Two pairs of stops show the setter of a stamping die how deep the punches may go: the ram is lowered until the faces just touch. This part is the lower one of a pair.

- It stands on the lower shoe's flat top, on the tool's centre line, 205 mm in front of or behind the centre.
- With the tool closed, the shoes' faces are 156 mm apart. The facing upper stop is 86 mm long and 42 mm in diameter.
- An M12 screw comes up through a 13.5 mm hole in the shoe and stands 15 mm out of it.
- Load: 138 kN, half the tool's working force of 276 kN, if the ram is set slightly low. The press itself could give 1,000 kN.
- Each of five sharpenings takes 0.2 mm off both punches and die, and the pair must be shortened to suit.
- Oil and shop dirt; 40 pieces a year.

156 - 86 leaves 70 mm for this stop. It is a plain cylinder because it only has to carry compression and keep its length.

I turn it from round C45 to 42 mm, the diameter of the stop it meets. The weakest place is the foot: a 40 mm face inside the 1 mm chamfer, less the shoe's 13.5 mm hole, is 1,113 mm². 138,000 / 1,113 = 124 MPa, which both C45 and a mild steel shoe can take. Half the press's full force would give 449 MPa and crush the foot, so the stop is a setting gauge and no overload guard.

One M12 thread in the foot, 28 mm deep, takes the screw from below. The top face stays whole, with 38 mm of solid steel above the drilled hole. Five sharpenings ask for 2 mm off the pair, and this face can be ground for it. The two lower stops are matched in length so that both pairs touch together. The ends stay bare and the sides are painted orange.

CAD program (build123d, mm):

```python
"""Lower stop."""

from build123d import *

PITCH = {8: 1.25, 10: 1.5, 12: 1.75, 16: 2, 20: 2.5}
CORE = {8: 6.8, 10: 8.5, 12: 10.2, 16: 14, 20: 17.5}
THREAD = {8: 18, 10: 25, 12: 28, 16: 38, 20: 35}  # depth of full thread
RUNOUT = 2  # pitches of drilled hole under a blind thread
EDGE = 1
STOP_D = 42
LOWER_STOP_H = 70


def on_face(places, z):
    """Places on the underside (z = 0), or on the top face at z."""
    return Locations(*[Location((x, y, z), (0 if z else 180, 0, 0)) for x, y in places])


def holes(places, d, z=0, depth=None):
    with on_face(places, z):
        Hole(d / 2, depth)


def tapped(places, m, z=0, blind=False, depth=None):
    holes(places, CORE[m], z, THREAD[m] + RUNOUT * PITCH[m] if blind else None)
    holes(places, m, z, depth or THREAD[m])


def turned(profile, bore=0):
    """Revolves a profile of (diameter, z), listed from the bottom up, about z."""
    with BuildSketch(Plane.XZ) as section:
        Polygon((bore / 2, profile[0][1]), *[(d / 2, z) for d, z in profile], (bore / 2, profile[-1][1]), align=None)
    revolve(section.sketch, axis=Axis.Z)


def rod(d, length, edge=EDGE):
    return [(d - 2 * edge, 0), (d, edge), (d, length - edge), (d - 2 * edge, length)]


LOWER_STOP = rod(STOP_D, LOWER_STOP_H)

with BuildPart() as stop:
    turned(LOWER_STOP)
    tapped([(0, 0)], 12, blind=True)

result = stop.part
```
